A vacuum evaporator stands in a clean room on a floor frame 762 mm deep, and two beams close the left and right ends of that frame, 40 a year. Measured from the beam's mid-length and underside, 50 mm square long rails butt against its inner flank at ±356 mm, flush above and below; posts load its top between 344 and 356 mm from the middle; and 3 mm caps, 48 mm square, close the ends within the 762 mm. M16 levelling feet stand at ±305 mm in threaded bosses under the beam, their spindles reaching 35 mm above its underside and their lock nuts, under the bosses, standing 7 mm above the feet's hexagons, and on an uneven floor two feet may carry the whole 1,000 kg, which is 1,000 × 9.81 / 2 = 4.9 kN each.

Posts and feet stand up to 51 mm apart along the beam, so a foot bends it with 4,900 N × 51 mm = 250 N·m. I use 50 × 50 × 6 mm square tube in S235. Where the foot's hole weakens it, it still has a section modulus of about 9,000 mm³, so the stress is about 28 MPa.

The 50 mm height matches the long rails, which lets them be welded flush. Sawn to 756 mm, the tube reaches 762 mm with its two caps.

Each foot needs only a plain 17.5 mm hole in the lower wall, because the boss below carries the thread. The upper wall stays whole under the posts. The hollow ends 44 mm above the underside, 9 mm over the spindle, so the frame can be lowered by the full 7 mm that the lock nut leaves. The beam is powder-coated with the welded frame.

The model, in build123d:

```python
"""End sill, about the middle of its length and section; its underside lies at z = -25."""

from functools import cache
from math import radians, sin, tan
from build123d import *

UP = (0, 0, 1)
RIGHT = (1, 0, 0)
BACK = (0, 1, 0)
CUT = Mode.SUBTRACT
CLEAR = {3: 3.4, 4: 4.5, 5: 5.5, 6: 6.6, 8: 9, 10: 11, 12: 13.5, 16: 17.5}
TUBE, TUBE_WALL, CAP_T = 50, 6, 3  # square tube, its wall, and the thickness of an end cap
TUBE_CORNERS = {2: 4, 6: 9}  # outside radius of square tube, by its wall
FRAME_FRONT = -340
FRAME_D = 762
FRAME_Y = FRAME_FRONT + FRAME_D / 2
FOOT_YS = (FRAME_Y - 305, FRAME_Y + 305)


def at(x=0, y=0, z=0, way=UP, turn=0):
    """A place whose z points along way and, where way is level, whose y points up; then turned about its z."""
    across = Vector(UP).cross(Vector(way))
    return Location(Plane((x, y, z), x_dir=across if across.length > 1e-9 else RIGHT, z_dir=way)) * Rot(0, 0, turn)


def span(size, middle=0):
    return (middle - size / 2, middle + size / 2)


def oblong(xs, ys, r=0):
    return [(xs[0], ys[0], r), (xs[1], ys[0], r), (xs[1], ys[1], r), (xs[0], ys[1], r)]


def outline(corners):
    """A sketch through corners (x, y) or (x, y, radius)."""
    stations = []
    for k, corner in enumerate(corners):
        here, r = Vector(corner[:2]), corner[2] if len(corner) > 2 else 0
        back, on = ((Vector(other[:2]) - here).normalized() for other in (corners[k - 1], corners[(k + 1) % len(corners)]))
        half = radians(back.get_angle(on)) / 2
        stations.append([here + back * (r / tan(half)), here + (back + on).normalized() * (r / sin(half) - r), here + on * (r / tan(half))] if r else [here])
    with BuildSketch() as sketch:
        with BuildLine():
            for before, station in zip(stations[-1:] + stations, stations):
                if (station[0] - before[-1]).length > 1e-6:
                    Line(before[-1], station[0])
                if len(station) == 3:
                    ThreePointArc(*station)
        make_face()
    return sketch.sketch


def prism(corners, depth, place=Location(), mode=Mode.ADD):
    extrude(place * outline(corners), amount=depth, dir=Plane(place).z_dir, mode=mode)


def rod(d, starts, length, way=UP, mode=Mode.ADD):
    with Locations(*[at(*start, way) for start in (starts if isinstance(starts, list) else [starts])]):
        Cylinder(d / 2, length, align=(Align.CENTER, Align.CENTER, Align.MIN), mode=mode)


def drill(d, starts, depth, way=UP):
    rod(d, starts, depth, way, CUT)


def box_tube(size, wall, length, way):
    """Square tube along way, about its middle."""
    start = at(*(Vector(way) * (-length / 2)), way)
    prism(oblong(span(size), span(size), TUBE_CORNERS[wall]), length, start)
    prism(oblong(span(size - 2 * wall), span(size - 2 * wall), TUBE_CORNERS[wall] - wall), length, start, CUT)


@cache
def make_end_sill():
    with BuildPart() as piece:
        box_tube(TUBE, TUBE_WALL, FRAME_D - 2 * CAP_T, BACK)
        drill(CLEAR[16], [(0, y - FRAME_Y, -TUBE / 2) for y in FOOT_YS], TUBE_WALL)
    return piece.part


result = make_end_sill()
```
